Needed: 300,000 a year of a pinion that joins two stages of a servo's gearbox. Heights in mm, from its lower end.

- It turns freely on a fixed 1.5 mm ground pin, at up to 4,000 rpm, greased.
- A brass wheel, 1 mm thick with a 2.4 mm bore, must be fixed on it from 0 to 1 and drives it with 28 mN m at stall.
- It drives a 50-tooth wheel of module 0.3, 20°, shift −0.4, on 9 mm centres, between 1.6 and 2.8. Ratio 5:1.
- The next gear on the pin rests on its upper end, at 3.3.
- Its lower end runs on a fixed plastic boss.

Ten teeth give the ratio, with a shift of +0.4 to avoid undercutting and to suit the wheel. The tooth force is 28 / 1.5 = 18.7 N over 1.2 mm. With a form factor of 0.3 that is about 173 MPa, within what C360 brass bears, so I turn it from bar and hob it.

The wheel sits on a plain spigot of 2.43 mm, a 0.03 mm press. This is just under the 2.49 mm root diameter, so the hob runs out past the teeth without touching the spigot. The teeth form a shoulder for the wheel.

The spigot's wall is only about 0.4 mm and yields inward when pressed. A bore of 1.55 mm could then grip the pin. So I relieve it to 1.6 mm under the press fit, and keep 1.55 mm under the teeth, where the pinion is guided. The teeth are 2.3 mm long and fill the height up to the next gear.

CAD program (FreeCAD, mm):

```python
"""First pinion."""

import math
import FreeCAD as App
import Part
from FreeCAD import Vector


class Gear:
    def __init__(self, module, teeth, shift, face, thinned):
        self.module = module
        self.teeth = teeth
        self.shift = shift
        self.face = face
        self.thinned = thinned  # its share of the mesh's backlash

    @property
    def pitch_r(self):
        return self.module * self.teeth / 2

    @property
    def tip_r(self):
        return self.pitch_r + self.module * (1 + self.shift)

    @property
    def root_r(self):
        return self.tip_r - 2.25 * self.module


PRESSURE_ANGLE, SHIFT = 20, 0.4
WHEEL_1 = Gear(0.3, 50, -SHIFT, 1, 0.04)
PINION_1 = Gear(0.3, 10, SHIFT, 2.3, 0.01)
SEAT_1 = 2.4
PRESS = 0.03
LEAD_IN, EDGE_BREAK = 0.3, 0.15  # at the bore's upper end; at the spigot's lower end, and how far the relief runs past the spigot
PIN_BORE = 1.55
SPIGOT_BORE = 1.6  # the brass pinion is relieved under its spigot, which yields and closes by 0.04


def half_section(points):
    """A turned piece's section, from (radius, height) corners."""
    corners = [Vector(x, 0, z) for x, z in points]
    return Part.Face(Part.makePolygon(corners + corners[:1]))


def tooth_gaps(gear, z):
    """The gaps between involute teeth at height z, with a tooth on +X."""
    pressure = math.radians(PRESSURE_ANGLE)
    base_r, foot_r = gear.pitch_r * math.cos(pressure), gear.root_r + 0.25 * gear.module
    start_r = max(base_r, foot_r)
    thickness = gear.module * (math.pi / 2 + 2 * gear.shift * math.tan(pressure)) - gear.thinned

    def flank(r):
        roll = math.acos(base_r / min(max(r, base_r), gear.tip_r))
        angle = math.pi / gear.teeth - thickness / (2 * gear.pitch_r) - math.tan(pressure) + pressure + math.tan(roll) - roll
        return Vector(r * math.cos(angle), r * math.sin(angle), z)

    side = []
    if start_r > foot_r:
        side.append(Part.LineSegment(flank(foot_r), flank(start_r)).toShape())
    involute = Part.BSplineCurve()
    involute.interpolate([flank(start_r + (gear.tip_r + 0.005 - start_r) * (k / 4) ** 1.5) for k in range(5)])
    side.append(involute.toShape())
    outer = [flank(gear.tip_r + 0.005), flank(gear.tip_r + gear.module), Vector(gear.tip_r + gear.module, 0, z)]
    side += [Part.LineSegment(a, b).toShape() for a, b in zip(outer, outer[1:])]
    other_side = [e.mirror(Vector(0, 0, 0), Vector(0, 1, 0)) for e in reversed(side)]
    foot = flank(foot_r)
    root = Part.Arc(foot, Vector(gear.root_r, 0, z), Vector(foot.x, -foot.y, z)).toShape()
    gap = Part.Face(Part.Wire(side + other_side + [root]))
    return [gap.rotated(Vector(0, 0, 0), Vector(0, 0, 1), (k + 0.5) * 360 / gear.teeth) for k in range(gear.teeth)]


gear, r, spigot = PINION_1, (SEAT_1 + PRESS) / 2, WHEEL_1.face
top, relief = spigot + gear.face, spigot + EDGE_BREAK

# its plain spigot is pressed into its wheel
section = half_section([
    (SPIGOT_BORE / 2, 0), (r - EDGE_BREAK / 2, 0), (r, EDGE_BREAK), (r, spigot), (gear.tip_r, spigot), (gear.tip_r, top),
    (PIN_BORE / 2 + LEAD_IN, top), (PIN_BORE / 2, top - LEAD_IN), (PIN_BORE / 2, relief), (SPIGOT_BORE / 2, relief)])
section.rotate(Vector(0, 0, 0), Vector(0, 0, 1), 180 / gear.teeth)  # puts the seam in a gap, so that no tooth tip is split
pinion = section.revolve(Vector(0, 0, 0), Vector(0, 0, 1), 360)
pinion = pinion.cut([gap.extrude(Vector(0, 0, gear.face)) for gap in tooth_gaps(gear, spigot)])

result = pinion
Part.show(result)
```
